Crews lift a 4.6 kg ink cassette out of the robot by two grips, and they'll also heave the robot's front wheels over door sills with them. Each grip stands on a 5 mm aluminium plate and is held by two M6 screws from below, 165 mm apart fore and aft.

Beside it, 22 mm inboard of the screw line, stand bottles whose hose couplings reach 52 mm above the plate. Gloved hands must clear them. Loads on one grip, at the top: 250 N upward, or 200 N sideways. Ink, solvent and sweat get on it daily. 40 a year.

Sideways is the worse load. At 93 mm up, 200 N puts 18.6 N m into the two feet, 9.3 N m each. A 10 mm rod bored for an M6 thread has a modulus of 85 mm³ there, so it sees 109 MPa. Annealed 304 yields at about 205, and it stands ink and solvent without a coating that hands would wear off.

The rod is bent to a plain U with 20 mm radii on the centreline. It stands 98 mm high with 88 mm clear beneath, so the hand passes above the couplings, and the 155 mm between the legs takes a wide glove.

The ends are drilled 18 mm deep and tapped for 14 in a jig. With the threads inside the rod, no flange or weld is needed and the top of the plate stays easy to wipe. Polishing finishes it.

The model, in OpenSCAD:

```openscad
// Handle. z = 0 lies on the plate.

$fn = 96;
eps = 0.01;

SIDES = [1, -1];  // the two feet, fore and aft of the middle

HANDLE_SPAN = 165;
HANDLE_H = 98;
HANDLE_D = 10;
HANDLE_R = 20;

TAP_D = 6;
TAP_PITCH = 1;
TAP_DEPTH = 18;
TAP_THREAD = 14;  // length tapped

half = HANDLE_SPAN / 2;
top = HANDLE_H - HANDLE_D / 2;

// A tapped hole, upwards from its mouth at z = 0.
module tap(d, pitch, depth, thread) {
    translate([0, 0, -eps]) {
        cylinder(d = d - pitch, h = depth + eps);
        cylinder(d = d, h = thread + eps);
    }
}

module leg() {
    translate([0, half, 0])
        cylinder(d = HANDLE_D, h = top - HANDLE_R + eps);
}

module bend() {
    translate([0, half - HANDLE_R, top - HANDLE_R])
        rotate([90, 0, 90])
            rotate_extrude(angle = 90)
                translate([HANDLE_R, 0])
                    circle(d = HANDLE_D);
}

module grip() {
    translate([0, 0, top])
        rotate([90, 0, 0])
            cylinder(d = HANDLE_D, h = HANDLE_SPAN - 2 * HANDLE_R + 2 * eps, center = true);
}

module handle() {
    difference() {
        union() {
            grip();
            for (m = [0, 1])
                mirror([0, m, 0]) {
                    leg();
                    bend();
                }
        }
        for (side = SIDES)
            translate([0, side * half, 0])
                tap(TAP_D, TAP_PITCH, TAP_DEPTH, TAP_THREAD);
    }
}

handle();
```
